- Fills the gap between a tilting camera and the right wall of its cage on a racing quadcopter, and gives the camera a face to clamp on.
- x is measured outward from the craft's mid-plane; y forward and z up from the tilt axis.
- Camera: a round ear 5.6 mm across at x 7, with an M2 thread on the axis. The clamping screw comes from outside and pulls about 80 N.
- Wall: x 10.2 to 12, with a five-sided opening 8.5 x 4.1 mm, from 4.6 behind the axis to 3.9 ahead, centred on its height. Its lower rear corner is cut off, and its front leans back into a large radius at the top. The spacer must not turn in it.
- An M2 pin stands out of the camera to x 8.5. It is 4 mm straight below the axis when the camera is level.
- Tilt must end at 0 and 45° up.
- The camera goes in from the front, tilted 25° up and rising at 38°.
- A crash asks 10 N mm about the axis, shared with a mirrored spacer.
- 300 a year.

The spacer has to clamp, stop and guide the camera in a gap of 3.2 mm. An arc groove and an odd-shaped boss on a part this small suit sintered PA12.

The boss, 8.0 x 3.6 mm, fits the wall's opening with 0.25 mm all round for adhesive, and its shape stops it turning. It stands 1.3 mm proud of the wall. The screw's head therefore bears on the spacer and squeezes it against the camera, not the wall. At 80 N and a friction of 0.2 on a 2.1 mm radius, this side alone holds 34 N mm against 10.

The pin runs in a groove of 4 mm radius, 2.5 wide and 1.75 deep, whose ends stop it at 0 and 45°. A straight slot at 38° leads into the groove, so the camera slides in with its pin already fitted. The screw's hole is 2.4 mm, since sintered holes come out small.

The model, in FreeCAD:

```python
"""Right spacer. Lies between camera and cage wall; its oblong boss is bonded in the wall's opening, so that it neither turns nor rattles.
x is from the craft's mid-plane, but y and z are not from the tilt axis: that lies at y 36.3, z 19.8 (PIVOT_Y, PIVOT_Z)."""

import math
import FreeCAD as App
import Part
from FreeCAD import Vector

M2 = 2
M2_SINTERED = 2.4
CAGE_IN = 10.2
PIVOT_Y, PIVOT_Z, CAMERA_TILT, TILT_RANGE = 36.3, 19.8, 25, (0, 45)
CAMERA_W = 14
SPACER = [(29.3, 21.9, 1.2), (39.9, 21.9, 6), (44.2, 12.6, 1.2), (35.5, 12, 1.5), (29.3, 19, 1.5)]
SPACER_BOSS = [(33.4, 18, 0.9), (31.9, 19.6, 0.9), (31.9, 21.6, 0.9), (38.8, 21.6, 3.9), (40.4, 18, 0.9)]
PIN_R = 4
PIN_OUT = 1.5
PIN_ENTRY = -38
SPACER_PLAY, SPACER_BEVEL, BOSS_X = 0.25, 0.9, 13.3
CHAMFER = 0.15


def polar(radius, angle, centre):
    return centre + Vector(0, radius * math.cos(math.radians(angle)), radius * math.sin(math.radians(angle)))


def outline(points, x):
    """A face through points, with the corners rounded that have a radius."""
    corners, ends = [Vector(x, y, z) for y, z, radius in points], []
    for k, corner in enumerate(corners):
        back = (corners[k - 1] - corner).normalize()
        on = (corners[(k + 1) % len(corners)] - corner).normalize()
        radius, half = points[k][2], back.getAngle(on) / 2
        reach = radius / math.tan(half)
        middle = corner + (back + on).normalize() * (radius / math.sin(half) - radius)
        ends.append((corner + back * reach, middle, corner + on * reach))
    edges = []
    for k, (start, middle, end) in enumerate(ends):
        if points[k][2]:
            edges.append(Part.Arc(start, middle, end).toShape())
        edges.append(Part.LineSegment(end, ends[(k + 1) % len(ends)][0]).toShape())
    return Part.Face(Part.Wire(edges))


def edges_at_x(shape, x):
    return [e for e in shape.Edges if abs(e.CenterOfMass.x - x) < 1e-4]


inner, outer = CAMERA_W / 2, CAGE_IN
pivot = Vector(inner, PIVOT_Y, PIVOT_Z)

spacer = outline(SPACER, inner).extrude(Vector(outer - inner, 0, 0))
spacer = spacer.makeChamfer(SPACER_BEVEL, edges_at_x(spacer, inner))
boss = outline(SPACER_BOSS, outer).extrude(Vector(BOSS_X - outer, 0, 0))
boss = boss.makeChamfer(CHAMFER, edges_at_x(boss, BOSS_X))
spacer = spacer.fuse(boss).removeSplitter()
spacer = spacer.cut(Part.makeCylinder(M2_SINTERED / 2, BOSS_X - inner, pivot, Vector(1, 0, 0)))

groove, spare = M2 + 2 * SPACER_PLAY, math.degrees(SPACER_PLAY / PIN_R)
depth = PIN_OUT + SPACER_PLAY
angles = [tilt - 90 for tilt in (TILT_RANGE[0] + spare, CAMERA_TILT, TILT_RANGE[1] - spare)]
places = [polar(PIN_R, angle, pivot) for angle in angles]
near = [polar(PIN_R - groove / 2, angle, pivot) for angle in angles]
far = [polar(PIN_R + groove / 2, angle, pivot) for angle in angles]
slot = Part.Face(Part.Wire([
    Part.Arc(far[0], far[1], far[2]).toShape(),
    Part.Arc(far[2], polar(groove / 2, angles[2] + 90, places[2]), near[2]).toShape(),
    Part.Arc(near[2], near[1], near[0]).toShape(),
    Part.Arc(near[0], polar(groove / 2, angles[0] - 90, places[0]), far[0]).toShape(),
])).extrude(Vector(depth, 0, 0))
entry = Part.makeBox(depth, 2 * PIN_R, groove, Vector(0, 0, -groove / 2))
entry.rotate(Vector(0, 0, 0), Vector(1, 0, 0), PIN_ENTRY)
entry.translate(places[1])
spacer = spacer.cut(slot).cut(entry).removeSplitter()

result = spacer
Part.show(result)
```
